Paper port labels on an indoor rack panel need a see-through guard against rubbing, one for each group of four ports.

It sits in a pocket 64 mm wide and 9.4 mm high. At each end a lip 1.0 mm thick covers an undercut that runs 1.0 mm past the pocket's end. Between lip and pocket floor there is 0.7 mm, shared with the paper. The last 2.1 mm of floor at each end is open behind. Neighbouring pockets leave no way in from the side, so the guard goes in and out from the front, by hand, many times over. A fingernail must be able to start it.

The yearly need is 300,000.

The guard must be longer than its pocket yet enter from the front, so it has to flex. I cut it from 0.5 mm clear PVC sheet, which leaves 0.2 mm behind it for paper.

At 65.6 mm long, it tucks 0.8 mm under each lip with 0.2 mm of end play. Shortening it to 64 mm means bowing it by about 6 mm, a radius near 85 mm. The surface strain is 0.25/85 = 0.3%, so it springs flat again. Its 9.0 mm height leaves 0.2 mm above and below.

A round-ended notch, 3 mm wide and 2.4 mm deep, is cut in one end. Of that, 1.6 mm shows beyond the lip, over the open floor, where a nail can get behind the strip. Webs of 3 mm remain on both sides of it.

The outline is flat with 0.5 mm corner radii, which suits a steel-rule die.

CAD program (CadQuery, mm):

```python
"""Label cover."""

import cadquery as cq

POCKET_W = 64
POCKET_H = 9.4
LIP_W = 0.8
COVER_T, COVER_R, COVER_PLAY = 0.5, 0.5, 0.2
NOTCH_W, NOTCH_L = 3, 2.4

length = POCKET_W + 2 * LIP_W
cover = (
    cq.Workplane("XY")
    .box(length, POCKET_H - 2 * COVER_PLAY, COVER_T, centered=(True, True, False))
    .edges("|Z")
    .fillet(COVER_R)
)
notch = (  # nail notch
    cq.Workplane("XY")
    .pushPoints([(-length / 2, 0)])
    .slot2D(2 * NOTCH_L, NOTCH_W)
    .extrude(COVER_T)
)

result = cover.cut(notch)
```
